Inside an eyelash curler, one rigid link carries thrust from a hand lever up to the sliding lower jaw. Design that link.

Datum: the hinge axis in the lever's tip, on the middle plane. The lever has two 1 mm flats there, inner faces 0.65 mm either side of the middle, with 2.5 mm holes. The link must turn in these holes, and the lever has to thread on from one end.

The jaw's underside is level, 24.3 mm above the hinge and 19.6 mm to the finger side. The link is fixed rigidly to it at two points, 9 mm either side of the middle, on a flat 1.8 mm wide.

On the way it passes between two 2.5 mm frame legs, which spread from 3 mm off the middle, 3.5 mm above the hinge, to 16.5 mm off, 17.4 mm above it. They lie to the finger side of the hinge, by 10.1 mm at the lower point and 12.3 mm at the upper. From this pose the link rises 3 mm and falls 5 mm.

It carries 63 N in thrust and about 60 N in pull. Bright finish; 500,000 a year.

One wire can be both hinge pin and link. A half-circle foot of 3 mm radius passes through the lever's holes, and two legs rise from it to the jaw, making a wishbone.

The legs stay about 3 mm off the middle where they pass the frame, then spread to the weld points 9 mm out. That 6 mm offset sets the wire size. Each leg carries 32 N; with both its ends held, the moment is about 32 × 3 = 96 N·mm. On 1.7 mm wire (0.48 mm³) that gives 200 MPa against 355 for S355.

Each end is headed to a 2.2 mm collar, 1.8 mm long, which gives the projection weld more area than the bare wire and still passes the 2.5 mm holes.

All bends are made before the lever is threaded on, so none has to be closed round a finished part. The link is then welded to the jaw and chrome plated together with it.

Pulling is the harder case: I estimate that the wire begins to yield at about 48 N, short of the 60 N, so samples must show whether any set remains.

The part in OpenSCAD (millimetres):

```openscad
/*
Push wire. A wishbone with a collar headed on each end.

The origin is the lever's pivot in the frame, with z up and -y toward the finger side.
The brief's datum, the hinge axis in the lever's tip, is TIP: y 9.56, z 2.92.
*/

$fn = 96;

FORK_Y = -2.7;
FORK_Z = 20.3;
POST_X = 16.5;
POST_LEAN = 19;
ARM = 10;
ARM_ANGLE = 17;
CARRIER_Z = 27.2;
JAW_DEPTH = 10;  // the channel's middle line: a V from post to post, rounded to follow the lash edge
JAW_R = 21;
PUSH_D = 1.7;
PUSH_X = 9;
PUSH_LEG = 4.5;  // the knee stays near the line of thrust
PUSH_R = 4.5;
PUSH_WAIST = [3, -1, 15.7];  // drawn in, so that the legs clear the fork at full opening
COLLAR_D = 2.2;
COLLAR_H = 1.8;
SEAT_AHEAD = 0.3;  // of the channel's middle, which centres each collar on the flat of the floor
PUSH_FOOT_R = 3;
PUSH_FOOT_X = 3.1;
PUSH_SAG = 0.35;  // the foot's middle lies so far past the holes' middle, where its bend leaves 0.1 of play
UP = [0, -sin(POST_LEAN), cos(POST_LEAN)];

function unit(v) = v / norm(v);

// Where a line along the posts, through x and y of the head's axes, reaches the height z.
function on_level(x, y, z) =
    let (p = [x, FORK_Y + y * cos(POST_LEAN), FORK_Z + y * sin(POST_LEAN)])
    p + UP * ((z - p.z) / UP.z);

// the collars sit on the rounded part of the V
JAW_CENTER_Y = -JAW_DEPTH + JAW_R * norm([POST_X, JAW_DEPTH]) / POST_X;
JAW_Y = JAW_CENTER_Y - sqrt(pow(JAW_R, 2) - pow(PUSH_X, 2));
SEAT = on_level(PUSH_X, JAW_Y - SEAT_AHEAD, CARRIER_Z);
TIP = [0, ARM * cos(ARM_ANGLE), ARM * sin(ARM_ANGLE)];

function way_back(corners) =
    [for (i = [len(corners) - 1 : -1 : 0]) [-corners[i].x, corners[i].y, corners[i].z]];

thrust = TIP - PUSH_WAIST;
foot = TIP + unit([0, thrust.y, thrust.z]) * PUSH_SAG;
leg = [
    SEAT - [0, 0, COLLAR_H / 2],  // the wire ends inside its collar
    SEAT - [0, 0, PUSH_LEG],
    PUSH_WAIST,
    foot + [PUSH_FOOT_X, 0, 0]
];
corners = concat(leg, way_back(leg));
radii = [PUSH_R, PUSH_R, PUSH_FOOT_R, PUSH_FOOT_R, PUSH_R, PUSH_R];

// Points and directions along the arc that rounds a corner.
function bend(before, corner, after, r) =
    let (
        u = unit(corner - before),
        v = unit(after - corner),
        inward = unit(v - u * (u * v)),
        angle = acos(u * v),
        bend_start = corner - u * r * tan(angle / 2),
        steps = ceil(angle / 360 * $fn)
    )
    [for (i = [0 : steps])
        let (a = angle * i / steps)
        [bend_start + r * (sin(a) * u + (1 - cos(a)) * inward),
         cos(a) * u + sin(a) * inward]];

// The vector side, square to direction t0, turned along with t0 into t1.
function turned(side, t0, t1) = side - (t0 + t1) * ((side * t1) / (1 + t0 * t1));

// A side vector for each station, without twist along the wire.
function sides(stations, side, i = 0) =
    i == len(stations) - 1
        ? [side]
        : concat([side],
                 sides(stations, turned(side, stations[i][1], stations[i + 1][1]), i + 1));

// A round wire along the corners, bent to a radius at each; it sets off along z.
module bent_wire(corners, radii, d) {
    last = len(corners) - 1;
    stations = concat(
        [[corners[0], unit(corners[1] - corners[0])]],
        [for (i = [1 : last - 1])
            each bend(corners[i - 1], corners[i], corners[i + 1], radii[i - 1])],
        [[corners[last], unit(corners[last] - corners[last - 1])]]
    );
    across = sides(stations, [1, 0, 0]);
    n = $fn;
    rings = len(stations);

    points = [
        for (i = [0 : rings - 1])
            let (x = across[i], y = cross(stations[i][1], x))
            for (j = [0 : n - 1])
                stations[i][0] + d / 2 * (cos(360 * j / n) * x + sin(360 * j / n) * y)
    ];
    skin = [
        for (i = [0 : rings - 2], j = [0 : n - 1])
            let (
                a = i * n + j,
                b = i * n + (j + 1) % n
            )
            each [[a, a + n, b + n], [a, b + n, b]]
    ];
    ends = [
        [for (j = [0 : n - 1]) j],
        [for (j = [n - 1 : -1 : 0]) (rings - 1) * n + j]
    ];
    polyhedron(points, concat(skin, ends), convexity = 6);
}

module collars() {
    for (x = [PUSH_X, -PUSH_X])
        translate([x, SEAT.y, CARRIER_Z - COLLAR_H])
            cylinder(d = COLLAR_D, h = COLLAR_H);
}

union() {
    bent_wire(corners, radii, PUSH_D);
    collars();
}
```
